A current transformer in a 12 kV panel needs one solid body to hold and insulate its parts. Datum: centre of the earthed base plate's front face.
- Live conductor: 32 mm round copper, vertical, 95 mm in front of the base. It turns forward 75 mm above and below centre and ends in flat terminals, 72 mm high, 213 mm from the base. Bars 80 mm wide bolt onto these.
- Core with winding, round the vertical part: bore 66, outside 126, height 80 mm.
- Base: M8 screws 80 mm above and below centre. Other screw heads begin 132 mm above and below.
- Secondary wires: two M6 terminals underneath, 24 mm left and right, 57 mm from the base.
- Phases 210 mm apart; 63 kA peak.
- 42 kV for a minute, 75 kV impulse, with condensation.
- 4,500 a year.

Epoxy, gelled under pressure round conductor, core and winding, fills every gap and holds the parts in place. At 4,500 a year a mould pays.

The critical wall lies between the live conductor and the winding: (66 − 32) / 2 = 17 mm. At 42 kV it sees 42 / 17 = 2.5 kV/mm on average. Between conductor and base there are 79 mm.

The body is a grooved block 150 wide, 256 high and 211 mm deep. Its width leaves 12 mm of resin beside the winding and 60 mm to the next phase. Its height stays 4 mm clear of the base's screw heads. The front stops 2 mm behind the terminals, so the bars seat on copper and not on resin. Sides without undercuts leave a split mould.

A plain block is too smooth for condensation. Over its underside there are only 160 mm from the lower terminal to the M6 terminals, and 224 mm to the base; wet resin at 12 kV wants 20 mm per kV, so 240 mm. The underside therefore has five grooves from side to side, 12 mm deep, 10 mm wide and 10 mm apart, the first beginning 77 mm from the base. The front two run on round the whole block, and still leave 12 mm of resin over the winding. That gives 160 + 5 × 24 = 280 mm straight to the M6 terminals and 224 + 2 × 24 = 272 mm to the base. Round the open ends of the other three grooves the way to the M6 terminals is shorter: about 150 mm from the lower terminal over the front two to the block's side, and 100 mm on past the three ends, so 250 mm, still over 240. A mould split down the middle still opens.

Pockets take brass inserts for the M8 and M6 threads. The two M8 also resist the push between phases, 3,800 N/m × 0.15 m = 570 N at 63 kA.

The model, in build123d:

```python
"""CT body. Z points forward from the back of the 5 mm base plate, so the brief's datum lies at Z = 5. Y points up."""

from math import cos, radians, sin
from build123d import *

def both(half, middle=0):
    return middle - half, middle + half


def grid(us, vs):
    return [(u, v) for u in us for v in vs]


def polar(radius, angle, centre=(0, 0)):
    return centre[0] + radius * cos(radians(angle)), centre[1] + radius * sin(radians(angle))


X, Y, Z = Vector(1, 0, 0), Vector(0, 1, 0), Vector(0, 0, 1)
CUT = Mode.SUBTRACT
BEAM_Y = 1393
INSERTS = {6: (10, 12), 8: (13, 12), 12: (22, 25), 16: (30, 28)}  # diameter, length
CT_FACE = 1175
CT_PAD = 75
CT_BASE_T = 5
CT_CORE_Z = 100
CT_SIZE, CT_LEADS = (150, 256), grid(both(24), [CT_CORE_Z - 42])
CT_HEIGHT = BEAM_Y - CT_FACE
CT_GROOVE, CT_GROOVE_Z = (10, 12), [CT_BASE_T + 77 + 20 * k for k in range(5)]  # width and depth; where each begins


def across(axis, level=0):
    return Plane.YZ.offset(level) if axis == X else Plane.XZ.offset(-level) if axis == Y else Plane.XY.offset(level)


def on(x, y, z, way=Z, side=None):
    """A place whose own z points along way, and whose own x along side."""
    return Location(Plane((x, y, z), x_dir=side or (Y if abs(way.X) > 0.9 else X), z_dir=way))


def rod(axis, span, d, centres=((0, 0),), mode=Mode.ADD):
    with BuildSketch(across(axis, span[0])) as section:
        with Locations(*centres):
            Circle(d / 2)
    extrude(section.sketch, span[1] - span[0], dir=axis, mode=mode)


def pad(axis, span, size, radius, centres=((0, 0),), mode=Mode.ADD):
    """Rounded rectangles, or slots where the radius is half the width."""
    with BuildSketch(across(axis, span[0])) as section:
        with Locations(*centres):
            if 2 * radius < min(size):
                RectangleRounded(*size, radius)
            else:
                SlotOverall(max(size), min(size), rotation=90 * (size[1] > size[0]))
    extrude(section.sketch, span[1] - span[0], dir=axis, mode=mode)


def outline(plane, corners):
    """A closed sketch through corners (u, v) or (u, v, radius)."""
    with BuildSketch(plane) as section:
        Polygon(*(corner[:2] for corner in corners), align=None)
        for u, v, radius in (corner for corner in corners if len(corner) == 3):
            fillet(section.vertices().sort_by_distance((u, v, 0))[0], radius)
    return section.sketch


def turned(corners, place=Location(), mode=Mode.ADD):
    """A body of revolution about the place's z, from corners (diameter, z) or (diameter, z, radius)."""
    section = outline(Plane.XZ, [(d / 2, *rest) for d, *rest in corners])
    revolve(section.moved(place), Axis.Z.located(place), mode=mode)


def on_level(z, points, way=Z):
    return [on(x, y, z, way) for x, y in points]


def on_upright(y, points, way=-Y):
    return [on(x, y, z, way) for x, z in points]


def around(centre, points):
    return [(centre[0] + u, centre[1] + v) for u, v in points]


def insert_pockets(thread, places):
    with Locations(*places):
        Cylinder(INSERTS[thread][0] / 2, INSERTS[thread][1], align=(Align.CENTER, Align.CENTER, Align.MIN), mode=CUT)


CT_INSERTS = on_level(CT_BASE_T, grid([0], both(80)))
CT_SECONDARY = on_upright(-CT_SIZE[1] / 2, around((0, 4), CT_LEADS), Y)


def ct_forging():
    """One turn of round copper between two pads, which keep stock for facing."""
    pads = CT_HEIGHT - 13
    with BuildPart() as forging:
        with BuildLine(Plane.YZ) as turn:
            FilletPolyline((-CT_PAD, pads), (-CT_PAD, CT_CORE_Z), (CT_PAD, CT_CORE_Z), (CT_PAD, pads), radius=30)
        with BuildSketch(across(Z, pads)):
            with Locations((0, -CT_PAD)):
                Circle(16)
        sweep(path=turn.line)
        with BuildSketch(Plane.YZ):
            with Locations(*grid(both(CT_PAD), [pads])):
                RectangleRounded(72, 33, 3)
        extrude(amount=34, both=True, taper=3)
        for y in both(CT_PAD):
            turned([(0, pads - 24), (30, pads - 24), (50, pads - 14), (0, pads - 14)], Pos(0, y, 0))
    return forging.part


def ct_ring(build, mode=Mode.ADD):
    """The core's section, grown all round by build."""
    inner, outer, half = 76 - 2 * build, 116 + 2 * build, 35 + build
    turned([(inner, -half), (outer, -half), (outer, half), (inner, half)], on(0, 0, CT_CORE_Z, Y), mode)


def make_ct_winding():
    with BuildPart() as winding:  # 250 turns, for 1250 / 5 A
        ct_ring(5)
        rod(Y, (INSERTS[6][1] - CT_SIZE[1] / 2, -38), 3, CT_LEADS)
        ct_ring(0, CUT)
        rod(Y, (-40, -35), 16, [polar(48, -75, (0, CT_CORE_Z))], CUT)  # between its start and its end
    return winding.part


def ct_groove(z, all_round):
    """Cuts a groove across the underside, or round the whole block."""
    width, depth = CT_GROOVE
    with BuildSketch(across(Z, z)) as section:
        if all_round:
            Rectangle(*(size + 2 for size in CT_SIZE))
            RectangleRounded(*(size - 2 * depth for size in CT_SIZE), 16 - depth, mode=CUT)
        else:
            with Locations((0, -CT_SIZE[1] / 2)):
                Rectangle(CT_SIZE[0], 2 * depth)
    extrude(section.sketch, width, dir=Z, mode=CUT)


with BuildPart() as body:
    pad(Z, (CT_BASE_T, CT_HEIGHT - 2), CT_SIZE, 16)
    fillet(body.edges().group_by(Axis.Z)[-1], 10)
    for k, z in enumerate(CT_GROOVE_Z):
        ct_groove(z, k > 2)  # beside the winding there is no room for the first three
    add(ct_forging(), mode=CUT)
    add(make_ct_winding(), mode=CUT)
    ct_ring(0, CUT)
    insert_pockets(6, CT_SECONDARY)
    insert_pockets(8, CT_INSERTS)

result = body.part
```
